A pair of these holds the upper hitch pin of a rear-mounted tiller, to ISO 730 category 1: pin 19 mm, 46 mm between the pair. The pin's axis lies 42.5 mm in front of a flat steel cross wall, whose top edge is 20 mm above the axis. A chain pulls on the pin forward, 15 degrees upward with the tiller down at work and, measured on the lug, 13.4 degrees downward with the tiller fully raised. Lifting the 350 kg tiller takes an estimated 4.3 kN at first and 5.1 kN at full height, where the chain has a shorter lever about the lower hitch. Jolts of 3 g on the raised tiller bring that to 15.3 kN, shared by the two. They live in mud and wet, and 200 are needed a year.

Each lug carries 7.7 kN at a short reach, which a flat plate on edge does well. It is laser cut from 9.53 mm S355 and welded to the wall.

The root is 48 mm high and ends flush with the wall's top edge, so the whole of it is backed by the wall. With the tiller raised, the downward part of the pull bends it there with 1.78 kN x 42.5 mm = 76 N m, and the forward part, 4 mm above the root's middle, adds 7.5 kN x 4 mm = 30 N m; bending and tension together come to 45 MPa.

Ahead of the pin, 20 mm of metal remain beyond the 19.4 mm hole. Tearing out would shear 2 x 20 x 9.5 mm, at 20 MPa. The low stresses are deliberate, since the hole wears in mud: the pin presses on it with 43 MPa.

The front corners have radii of 22 and 26 mm, so the chain's eye and the hand that fits the pin meet no sharp corner.

CAD program (CadQuery, mm):

```python
"""Mast lug, lying flat: x points forward, y up, and z through its thickness.

The wall's front face is at x = -1267.47 and its top edge at y = 830; the pin's axis is at x = -1225, y = 810.
"""

import cadquery as cq

T10 = 9.53
PTO_Z = 680
TOP_PIN_D = 19
MAST_PIN = (-1225, 810)
BEVEL_BOX = (-1347, PTO_Z)
BEVEL_HALF = 70
HEADSTOCK_Y = BEVEL_BOX[0] + BEVEL_HALF + T10

(y, z), root = MAST_PIN, HEADSTOCK_Y
part = (
    cq.Workplane("XY")
    .polyline([(root, z - 28), (y + 30, z - 26), (y + 30, z + 28), (root, z + 20)])
    .close()
    .extrude(T10)
)
part = part.edges("|Z").edges(">X").edges("<Y").fillet(22)
part = part.edges("|Z").edges(">Y").fillet(26)
part = part.faces(">Z").workplane(origin=(y, z, 0)).hole(TOP_PIN_D + 0.4)

result = part
```
